On the right inner side of an exoskeleton's waist frame, one piece must tie down both the waist strap and a shoulder harness, and let a cable pass beneath. Datum: a point on the frame's face, 91 above the hip axis; y forward, z up.

- Frame: two M4 threads at (-19.9, -27.6) and (-41.1, -39.0). Higher up, the frame's outer face shows and must stay plain; it ends at z = 20 as far forward as y = -59, and from there its edge falls to z = -3 at y = -20.
- Waist strap: 40 x 1.5, middle at z = 0, pulling forward with 100 N and up to 40 degrees inward.
- Harness link: 14 x 35 outside, 2 mm wire, hanging upright with its top at (-51, 36).
- Cable sleeve: 8 x 2.3, entering from behind at z = -5 and turning down to a bush at (-43.9, -26.9), 14 across and flush with the frame.
- A cable cover's tongues, 2.3 thick, reach in from behind to y = -61, between z = -16.5 and 12.5.
- Keep clear of a disc of radius 59.5 about (0, -91).
- The belt pad lies 6.5 from the frame. Sweat and rain. 400 a year.

Strap, link and cable share 6.5 mm of depth, so I make a 5 mm plate of 6061-T6 and mill the ways into its frame side. The outline is laser-cut first, and the finished plate is powder coated.

The strap passes a 44 x 5 slot and turns round a bar 10 wide and 3.2 thick. That leaves 5 - 3.2 = 1.8 behind the bar for 1.5 webbing. The bar's roots have a radius of 1.5. Square, its four long edges would chafe the strap through, so they are rounded to a radius of 1 over the strap's 40, and blended into the roots by hand before the plate is coated.

Cable and link get separate pockets, 2.4 deep, with a rib between them, so the link can't rub the cable. The link hangs round a 4.8 peg and can drop only 1.5. A 2.5 hole drains its pocket.

Both screws are countersunk, to lie flat under the pad. With none above the slot, bar and spine carry the strap alone. At 40 degrees inward I estimate 65 MPa at 100 N and yield at about 365 N, which is to be tested; with square edges on the bar it would be 61 MPa and about 390 N.

The model, in CadQuery:

```python
"""Right strap anchor."""

import math
import cadquery as cq

HIP_Z = 331  # height of the hip axis; the datum's height is FRAME_Z
NECK_TURN = 207  # the direction in which the screws are measured from the hip axis: from straight down, over the front
DISC_R = 59.5
TONGUE_HOLE = 4.5
M4_CSK_D = 9
FRAME_Z = 422
CHANNEL_T = 3.5
CHANNEL_WEB = 1.1
EYE_Y, EYE_TOP, EYE, EYE_PEG = -51, 457, (12, 33, 2), 4.8  # harness eye: width and length on the wire's middle, wire
EYE_PLAY, EYE_DROP, EYE_DRAIN = 0.5, 1.5, 2.5  # in a pocket of its own, which drains toward the belt
ANCHOR_T, ANCHOR_BACK_Y, ANCHOR_SLOT_Y, ANCHOR_SLOT_H = 5, -66, (-35, -30), 44
ANCHOR_BAR, ANCHOR_BAR_T, ANCHOR_ROOT_R, ANCHOR_BAR_R = 10, 3.2, 1.5, 1  # the strap's bar: width, thickness, and the radii at its two roots and along its four edges
ANCHOR_SCREWS = [(65.5, -11), (65, 13)]  # from the hip axis, along NECK_TURN and across it
ANCHOR_EDGE = [(-12, -ANCHOR_SLOT_H / 2, 3), (ANCHOR_SLOT_Y[1] + ANCHOR_BAR, -ANCHOR_SLOT_H / 2, 2.5), (ANCHOR_SLOT_Y[1] + ANCHOR_BAR, 27, 5), (-41, 27, 3), (-46, 16, 3),
               (ANCHOR_BACK_Y, 16, 2), (ANCHOR_BACK_Y, -19.5, 2), (-57.5, -19.5, 3), (-50.5, -46, 5), (-10, -46)]
ANCHOR_ROOM = [(-72, -16.8), (-55.5, -16.8, 2), (-49.5, -33.4, 5), (-37.4, -33.4, 5), (-37.4, -24, 3), (-48.5, -4.5, 8), (-60.3, 0.5, 2), (-60.3, 12.8, 1.6), (-72, 12.8)]  # the loom's way, roofed over


def sin(a):
    return math.sin(math.radians(a))


def cos(a):
    return math.cos(math.radians(a))


def outline(corners, depth):
    """A plate from z = 0 down, from corners (x, y) or (x, y, radius)."""
    plate = cq.Workplane("XY").polyline([c[:2] for c in corners]).close().extrude(-depth)
    for x, y, radius in (c for c in corners if len(c) > 2):
        plate = plate.edges(cq.selectors.NearestToPointSelector((x, y, -depth / 2))).fillet(radius)
    return plate


def beside(turn, x, y):
    """A point measured from the hip axis, x in that direction and y across it, as (forward, up) from the datum."""
    return (x * sin(turn) + y * cos(turn), HIP_Z - FRAME_Z - x * cos(turn) + y * sin(turn))


ANCHOR_HOLES = [beside(NECK_TURN, *p) for p in ANCHOR_SCREWS]
CHANNEL_ROOM = CHANNEL_T - CHANNEL_WEB  # so deep under the strap anchor too
EYE_PEG_AT = (EYE_Y, EYE_TOP - FRAME_Z - EYE[1] + (EYE[2] + EYE_PEG) / 2 + 0.05)
EYE_FLOOR = EYE_TOP - FRAME_Z - EYE[1] - EYE[2] / 2 - EYE_DROP
EYE_DRAIN_AT = (EYE_Y, (EYE_FLOOR + EYE_PEG_AT[1] - EYE_PEG / 2) / 2)


def anchor_plate():
    disc = cq.Workplane("XY").center(0, HIP_Z - FRAME_Z).circle(DISC_R + 0.8).extrude(-ANCHOR_T)
    return outline(ANCHOR_EDGE, ANCHOR_T).cut(disc)


def anchor_slot():
    return (
        cq.Workplane("XY")
        .center(sum(ANCHOR_SLOT_Y) / 2, 0)
        .slot2D(ANCHOR_SLOT_H, ANCHOR_SLOT_Y[1] - ANCHOR_SLOT_Y[0], 90)
        .extrude(-ANCHOR_T)
    )


def anchor_rooms():
    """The loom's way; and, with a rib between them, the harness eye's pocket round the peg that it hangs on."""
    length = EYE[1] + EYE[0]
    pocket = (
        cq.Workplane("XY")
        .pushPoints([(EYE_Y, EYE_FLOOR + length / 2)])
        .slot2D(length, EYE[0] + EYE[2] + 2 * EYE_PLAY, 90)
        .pushPoints([EYE_PEG_AT])
        .circle(EYE_PEG / 2)
        .extrude(-CHANNEL_ROOM)
    )
    return outline(ANCHOR_ROOM, CHANNEL_ROOM), pocket


STRAP_ROOM = (ANCHOR_SLOT_H - 1, ANCHOR_T - ANCHOR_BAR_T)  # between bar and frame: height and depth


def make_right_strap_anchor():
    """Ties the waist strap and the harness to the frame, on which it lies at z = 0.
    From the brief's datum, x runs forward here and y up; z points outward, to the frame."""
    high, deep = STRAP_ROOM
    loom_room, eye_room = anchor_rooms()

    strap_room = (
        cq.Workplane("YZ", origin=(sum(ANCHOR_SLOT_Y) / 2, 0, 0))
        .rect(high, 2 * deep)
        .extrude(2 * ANCHOR_BAR)
        .edges("|X")
        .fillet(ANCHOR_ROOT_R)
    )

    # rounds the bar's long edges, from root to root, so that they don't chafe the strap
    bar_plane = cq.Workplane("XY", origin=(ANCHOR_SLOT_Y[1] + ANCHOR_BAR / 2, 0, ANCHOR_BAR_T / 2 - ANCHOR_T))
    bar_length = high - 2 * ANCHOR_ROOT_R
    bar = bar_plane.box(ANCHOR_BAR, bar_length, ANCHOR_BAR_T).edges("|Y").fillet(ANCHOR_BAR_R)
    rounding = bar_plane.box(ANCHOR_BAR + 0.2, bar_length, ANCHOR_BAR_T + 0.2).cut(bar)

    drain = cq.Workplane("XY").pushPoints([EYE_DRAIN_AT]).circle(EYE_DRAIN / 2).extrude(-ANCHOR_T)
    underside = cq.Workplane(cq.Plane(origin=(0, 0, -ANCHOR_T), xDir=(1, 0, 0), normal=(0, 0, -1)))

    return (
        anchor_plate()
        .cut(anchor_slot())
        .cut(loom_room)
        .cut(eye_room)
        .cut(strap_room)
        .cut(rounding)
        .cut(drain)
        .copyWorkplane(underside)
        .pushPoints([(x, -y) for x, y in ANCHOR_HOLES])  # y runs down on the underside
        .cskHole(TONGUE_HOLE, M4_CSK_D, 90)
    )


result = make_right_strap_anchor()
```
